Background: the pedal head of a bed trainer slides along a square tube and is moved by a screw inside it, turned with a handwheel. This part closes the tube's end and holds the screw.

- Tube: stainless steel 304, 47.6 mm square, wall 3, corner radius 4.5, left uncoated.
- The screw's 10 mm journal lies on the tube's axis, in a plain bush 12 mm outside and 7.9 long.
- A thrust bearing, 18 mm outside, runs against each face. They pass on 200 N in either direction.
- The screw must run true to the tube.
- Wiped with disinfectant daily.
- 1,000 a year.

It is a lid with a bearing seat, so a flat plate is enough. Since the tube is bare 304, I use the same steel: it welds to the tube by TIG and needs no coating.

The bush sets the thickness. Stock plate of 7.94 mm takes all of its 7.9 mm and leaves both faces free for the thrust bearings. At 200 N the plate is hardly stressed.

The outline is laser-cut 48.6 mm square with the tube's corner radius. It stands out 0.5 mm all round, which gives the weld a small ledge. The 12 mm seat is bored and then reamed after welding, with the tube located by its outside, because the heat would pull a finished hole out of round and off the tube's axis. The laser cuts this hole to 10 mm only, which leaves the boring tool 1 mm all round to bring it back onto the axis; a reamer alone would follow the hole that it finds.

The part in FreeCAD (millimetres):

```python
"""Guide end."""

import FreeCAD as App
import Part
from FreeCAD import Vector

PLATE_8 = 7.94
INNER, INNER_R = 47.625, 4.5

size = INNER + 1
plate = Part.makeBox(size, size, PLATE_8, Vector(-size / 2, -size / 2, 0))
corners = [e for e in plate.Edges if abs(e.CenterOfMass.z - PLATE_8 / 2) < 1e-6]
plate = plate.makeFillet(INNER_R, corners)

result = plate.cut(Part.makeCylinder(12 / 2, PLATE_8))
Part.show(result)
```
